- Carries an ultrasonic range finder on a servo horn; it pans 90 degrees each way on a robot car. 4,000 a year.
- Datum: pan axis at the horn's top face; forward is -y, z up, mm.
- Horn: pilot holes for 2 mm tapping screws at x ±10.5. Its centre screw, with a 4 mm head standing 0.8 proud, is fitted last, from above.
- Range finder: board 45 x 20, centred at z 30.3, back face at y -11.9, on 2.5 mm spacers. M1.6 holes on 41 x 17.
- Its four-pin connector comes out of the back at z 21.9. A plug 10.2 wide hangs from it, 6 behind the board, down to z 7.4.
- A fixed heat sink stands behind: x within ±11.5, from y 20.5 rearward, up to z 17.1. Nothing may touch it while panning.
- Worst load: 5 N rearward at the board's centre.

An upright face on a flat foot is one sheet with one fold. I cut it by laser from 2 mm acrylic and bend it hot, with a 2 mm inside radius.

- **Face.** It is 49 x 23.5 mm, enough for the board's four holes with at least 2 mm of edge. It starts at z 18.5, so it swings 1.4 mm over the heat sink.
- **Neck.** Below that the bracket is 31 mm wide. Its corners sweep an 18.1 mm radius and miss the sink by at least 2.4 mm.
- **Window.** An 18 x 18 mm opening from z 7 lets the connector through to its plug behind.
- **Foot.** It has two 2.4 mm holes for the horn's screws. A 5 mm hole between them clears the centre screw's head and lets it in from above.
- **Strength.** Beside the window 13 mm of width remains. With 5 N about 22 mm higher, the stress is near 13 MPa, well below what acrylic bears.

CAD program (FreeCAD, mm):

```python
"""Sensor bracket."""

import FreeCAD as App
import Part
from FreeCAD import Vector
from math import cos, radians, sin

M2_CUT = 2.4
M16_CUT = 2
HORN_SCREW_PITCH = 21
BRACKET_T, BRACKET_BEND, BRACKET_FRONT, BRACKET_H = 2, 2, -9.4, 42
BRACKET_REAR, HORN_ACCESS_D = 6, 5
FACE_W, FACE_H, NECK_W, WINDOW_W, WINDOW_SILL = 49, 23.5, 31, 18, 7
WINDOW_TOP = 25
RANGER_HOLES = (41, 17)
RANGER_Z = 30.3
PITCH = 2.54


def grid(across, along, x=0, y=0):
    return [(x + i * across / 2, y + j * along / 2) for j in (-1, 1) for i in (-1, 1)]


def row(ways, x=0, y=0, turn=0, pitch=PITCH):
    steps = [(k - (ways - 1) / 2) * pitch for k in range(ways)]
    return [(x + s * cos(radians(turn)), y + s * sin(radians(turn))) for s in steps]


def prism(points, along):
    """A closed outline, extruded."""
    return Part.Face(Part.makePolygon(points + points[:1])).extrude(along)


def bracket_front(bottom):
    """The bracket seen from ahead, with its neck drawn down to bottom."""
    chin = BRACKET_H - FACE_H
    depth = 2 * FACE_W
    outline = [
        (-NECK_W / 2, bottom), (NECK_W / 2, bottom), (NECK_W / 2, chin), (FACE_W / 2, chin),
        (FACE_W / 2, BRACKET_H), (-FACE_W / 2, BRACKET_H), (-FACE_W / 2, chin), (-NECK_W / 2, chin),
    ]
    front = prism([Vector(x, -depth / 2, z) for x, z in outline], Vector(0, depth, 0))

    # edges that run front to back have their middle at y = 0
    corners = [e for e in front.Edges
               if abs(e.CenterOfMass.y) < 0.1
               and abs(e.CenterOfMass.z - chin) < 0.1
               and abs(e.CenterOfMass.x) < NECK_W / 2 + 1]
    front = front.makeFillet(1.5, corners)
    corners = [e for e in front.Edges
               if abs(e.CenterOfMass.y) < 0.1 and abs(e.CenterOfMass.x) > FACE_W / 2 - 1]
    front = front.makeFillet(0.5, corners)

    window = Part.makeBox(WINDOW_W, depth, WINDOW_TOP - WINDOW_SILL,
                          Vector(-WINDOW_W / 2, -depth / 2, WINDOW_SILL))
    window = window.makeFillet(1.5, [e for e in window.Edges if abs(e.CenterOfMass.y) < 0.1])
    holes = [Part.makeCylinder(M16_CUT / 2, depth, Vector(x, -depth / 2, z), Vector(0, 1, 0))
             for x, z in grid(*RANGER_HOLES, 0, RANGER_Z)]
    return front.cut([window] + holes)


def edge_along_x(shape, y, z):
    return [e for e in shape.Edges if (e.CenterOfMass - Vector(0, y, z)).Length < 0.01]


inner = BRACKET_FRONT + BRACKET_T
side = [
    (BRACKET_FRONT, 0), (BRACKET_REAR, 0), (BRACKET_REAR, BRACKET_T),
    (inner, BRACKET_T), (inner, BRACKET_H), (BRACKET_FRONT, BRACKET_H),
]
bracket = prism([Vector(-FACE_W, y, z) for y, z in side], Vector(2 * FACE_W, 0, 0))
bracket = bracket.makeFillet(BRACKET_BEND, edge_along_x(bracket, inner, BRACKET_T))
bracket = bracket.makeFillet(BRACKET_BEND + BRACKET_T, edge_along_x(bracket, BRACKET_FRONT, 0))
bracket = bracket.common(bracket_front(-1)).removeSplitter()

# upright edges at the rear of the foot
rear = [e for e in bracket.Edges
        if abs(e.CenterOfMass.y - BRACKET_REAR) < 0.01 and abs(e.CenterOfMass.z - BRACKET_T / 2) < 0.01]
bracket = bracket.makeFillet(2, rear)

holes = [Part.makeCylinder(HORN_ACCESS_D / 2, BRACKET_T + 2, Vector(0, 0, -1))]
for x, y in row(2, pitch=HORN_SCREW_PITCH):
    holes.append(Part.makeCylinder(M2_CUT / 2, BRACKET_T + 2, Vector(x, y, -1)))

result = bracket.cut(holes)
Part.show(result)
```
